A camera head must pan a little more than a full turn before it meets a hard stop, which one fixed dog can't allow, so this loose piece passes the push from a turning dog to a notch in the fixed tube. Taking the top face of the upper bearing as zero, the dog is 5 mm wide, reaches from 12.0 to 14.3 mm radius and stands from 0.7 to 4.7 mm high; the housing's bore is 32 mm, and the tube's foot starts at 5.3 mm, between 13.7 and 16.5 mm radius, with a notch up to 8.4 mm that lets a 5 mm wide tab swing 30 degrees each way. The piece may rest on the bearing's outer ring, which starts at 12.1 mm radius, but not on the inner one; it must take 8.2 N m at the stop, and 30 are made a year.

Dog and lug touch when they are about 22 degrees apart, so the dog alone has some 315 degrees. The notch adds 60, which makes 375.

The ring is 31.8 mm outside and 29.2 mm inside, so it floats in the housing and clears the dog's tip by 0.3 mm. A 5 mm wide lug reaches in to 12.4 mm radius, where the dog catches it but the bearing's inner ring stays free. The tab stands directly above the lug as one 5 × 3.5 mm bar, so the push doesn't travel round the 1.3 mm wall. At the tab the load is 8.2 N m/14.8 mm = 550 N, which bends its root to about 60 MPa.

Brass slides on the aluminium and steel around it without lubrication. It is turned on the end of a tube, milled there for tab and lug, and parted off last.

CAD program (CadQuery, mm):

```python
"""Stop ring. Floats between the dog and the tube's notch, so that the pan makes more than a full turn."""

import math
import cadquery as cq

PAN_BEARING = (20, 32, 7)  # 6804
UPPER_BEARING = 236
DOG_FOOT = UPPER_BEARING + PAN_BEARING[2]
DOG_W = 5
SMALL_CUTTER_R = 1.1
STOP_RING_D = 31.8
STOP_RING_BORE = 29.2
STOP_RING_TOP = 248
TAB_TOP = 251
LUG_R = 12.4


def stop_ring_room(length):
    """The stop ring's bore, with its lug."""
    bore_r, lug_r = STOP_RING_BORE / 2, LUG_R - 0.1
    root_y = math.sqrt(bore_r**2 - (DOG_W / 2) ** 2)
    tip_y = math.sqrt(lug_r**2 - (DOG_W / 2) ** 2)
    return (
        cq.Workplane("XY")
        .moveTo(DOG_W / 2, root_y)
        .threePointArc((0, -bore_r), (-DOG_W / 2, root_y))
        .lineTo(-DOG_W / 2, tip_y)
        .threePointArc((0, lug_r), (DOG_W / 2, tip_y))
        .close()
        .extrude(length)
        .edges("|Z").edges(">Y").fillet(SMALL_CUTTER_R)
        .edges("|Z").edges("<Y").fillet(SMALL_CUTTER_R / 2)
    )


stop = (
    cq.Workplane("XY")
    .circle(STOP_RING_D / 2)
    .circle(LUG_R)
    .extrude(TAB_TOP - DOG_FOOT)
    .edges("%CIRCLE")
    .chamfer(0.1)
    .cut(stop_ring_room(TAB_TOP - DOG_FOOT))
)

# above the ring only the tab stays
tab = cq.Workplane("XY", origin=(0, 0, STOP_RING_TOP - DOG_FOOT)).box(
    DOG_W, STOP_RING_D, TAB_TOP - STOP_RING_TOP, centered=(True, False, False)
)
around_tab = (
    cq.Workplane("XY", origin=(0, 0, STOP_RING_TOP - DOG_FOOT))
    .circle(STOP_RING_D)
    .extrude(TAB_TOP - STOP_RING_TOP)
    .cut(tab)
)

result = stop.cut(around_tab)
```
